Under a draw-out circuit breaker lies a shaft that takes the motion of a central rack to a toothed sector on each side, so that both sides of the breaker move in step. It turns 178 degrees by hand crank, with up to 25 N m, all of which may go to one side if that side sticks. The cradle's walls are 329 apart and hold flanged bushes of 12 mm bore, 8 long, whose flanges stand 3 inward; four pinions of 16 mm bore and 18 mm pitch radius are fixed by 5 mm cross pins at 16 and 140 each side of the middle, and two stays with 16.5 mm holes stand at 28.5. The shaft is slid in from one side, through the middle pinions and stays; 25,000 a year.

Both sectors must keep in step, so stiffness in twist decides the diameter. Between the pins at 16 and 140, a 16 mm shaft under 25 N m twists by 25,000 x 124 / (80,000 x 6,434) = 0.006 rad, or 0.11 mm at the pinions' pitch radius. At 12 mm right through it would be 3.2 times as much.

Bright C45 bar of 16 mm already has the size that pinions and stays need, so only the ends are turned. The middle has one diameter throughout, which lets the shaft slide through the parts that are already in place.

The journals are 11.94 in bores of 12, and 9 long, so they fill the bushes. Their shoulders are 322 apart between flanges 323 apart: 1 mm of end float, so that the walls can't pinch the shaft.

The four 5 mm pin holes are drilled in line in one jig, because an angle between them would set one sector ahead of the other. Zinc plating protects the steel.

The part in build123d (millimetres):

```python
"""Cross shaft."""

from functools import cache
from math import radians, tan
from build123d import *

PLATE = 3
RUN = 0.06
CRADLE_X = 167.5
CRADLE_IN = CRADLE_X - PLATE
CROSS_D = 16
CROSS_FLOAT = 1
PINIONS, PINION_PIN = ((0, -1), (0, 1), (-156, 1), (156, -1)), 16  # x of the toothed face, and the hub's side
CUT = Mode.SUBTRACT
AXES = {"x": (1, 0, 0), "y": (0, 1, 0), "z": (0, 0, 1)}


def point(axis, at, along):
    return {"x": (along, *at), "y": (at[0], along, at[1]), "z": (*at, along)}[axis]


def toward(axis, at, start, end):
    """A plane at start whose normal looks toward end."""
    return Plane(point(axis, at, start), x_dir=AXES["y" if axis == "x" else "x"], z_dir=Vector(AXES[axis]) * (end - start))


def rounds(axis, places, d, start, end, mode=Mode.ADD, draft=0):
    """Bosses or holes of diameter d at start; draft narrows them toward end."""
    length, foot = abs(end - start), (Align.CENTER, Align.CENTER, Align.MIN)
    with Locations([toward(axis, at, start, end).location for at in places]):
        if draft:
            Cone(d / 2, d / 2 - length * tan(radians(draft)), length, align=foot, mode=mode)
        else:
            Cylinder(d / 2, length, align=foot, mode=mode)


def holes(axis, places, d, start, end, draft=0):
    rounds(axis, places, d, start, end, CUT, draft)


def outline(*corners):
    """A polygon of corners (u, v), or (u, v, radius) where they are rounded."""
    if sum(p[0] * q[1] - q[0] * p[1] for p, q in zip(corners, corners[1:] + corners[:1])) < 0:
        corners = corners[::-1]
    with BuildSketch(mode=Mode.PRIVATE) as sketch:
        Polygon(*[c[:2] for c in corners], align=None)
        for corner in corners:
            if corner[2:]:
                fillet(sketch.vertices().sort_by_distance((*corner[:2], 0))[0], corner[2])
    return sketch.sketch


def stepped(start, *steps, bore=0, edge=0.4):
    """A turned shape along z: steps (diameter, z of its end), with both ends chamfered."""
    corners, z = [], start
    for d, end in steps:
        corners += [(d / 2, z), (d / 2, end)]
        z = end
    (a, _), (b, _) = corners[0], corners[-1]
    if edge:
        corners = [(a - edge, start), (a, start + edge), *corners[1:-1], (b, z - edge), (b - edge, z)]
    revolve(Plane.XZ * outline((bore / 2, start), *corners, (bore / 2, z)), Axis.Z)


BUSH_FLANGE = 3


@cache
def make_cross_shaft():
    shoulder = CRADLE_IN - BUSH_FLANGE - CROSS_FLOAT / 2
    with BuildPart() as shaft:
        stepped(-shoulder - 9, (12 - RUN, -shoulder), (CROSS_D - RUN / 2, shoulder), (12 - RUN, shoulder + 9))
        holes("y", [(0, x + way * PINION_PIN) for x, way in PINIONS], 5, -8, 8)
    return shaft.part


result = make_cross_shaft()
```
